- A grip surface for a wet glove, on top of an aluminium clamp lever. A wire loop also rests on it during touring and must not rattle.
- Datum: seam x = 0, lever's centre line y = 0; the lever points toward -x.
- Recess in the lever: 0.6 deep, 17.5 wide from x = -39.5 to -18, then 10.6 wide up to a fork at x = -11.6. Its corners at x = -39.5 and x = -18 have a 1.5 radius. The fork's two corner reliefs, each 3 wide, at y = ±2.3 to ±5.3, cut through the recess floor as far as x = -13.6.
- A window 10.6 across at x = -31 lies over a nut and must stay open.
- The folded loop's 2.5 mm bar lies across the pad near x = -26.
- Pressed by hand with up to 80 N.
- Ice, water, sun, -30 to 40 °C.
- 3,000 a year.

EPDM stays soft in frost and stands sun and water, so it suits both jobs. The pad is die-cut from self-adhesive sheet, which means one thickness and a plain outline.

I choose 1 mm. In a recess 0.6 mm deep it stands 0.4 mm proud, so the glove and the loop's bar touch rubber and not metal, while the rim guards its outer edges against peeling. At the fork and round the window there is no rim, and only the adhesive holds the edge.

The outline is 0.1 mm smaller than the recess all round, so it drops in without buckling: 17.3 mm wide at the back, with a 10.4 mm tongue that ends just short of the fork. The tongue's two end corners lie over the fork's reliefs, with no metal under their last 1.9 mm. The hole matches the 10.6 mm window and leaves it open.

The part in CadQuery (millimetres):

```python
"""Lever pad."""

import cadquery as cq

GLUE = 0.1
LATCH_STUDS = (-31, -17.5)  # the inner one lies under the lever
NUT_ROOM = 10.6
PIVOT_X = -8
FORK_DEPTH = 3.6
LEVER_W = 20.5
LEVER_END = -41
NECK_X = -16.5
RELIEF_R = 1.5
PAD_RIM = 1.5
PAD_T = 1


def pad_plan(front, gap=0):
    """The recess in the lever's top, open toward the fork; the pad is gap smaller."""
    half, tongue, step = LEVER_W / 2 - PAD_RIM - gap, NUT_ROOM / 2 - gap, NECK_X - PAD_RIM - gap
    flank = [(front, tongue), (step, tongue), (step, half), (LEVER_END + PAD_RIM + gap, half)]
    outline = [*flank, *((x, -y) for x, y in flank[::-1]), flank[0]]
    return cq.Sketch().polygon(outline).vertices("not >X").fillet(RELIEF_R).reset()


plan = (
    pad_plan(PIVOT_X - FORK_DEPTH - GLUE, GLUE)
    .push([(LATCH_STUDS[0], 0)])
    .circle(NUT_ROOM / 2, mode="s")
    .reset()
)
pad = cq.Workplane("XY").placeSketch(plan).extrude(PAD_T)

result = pad
```
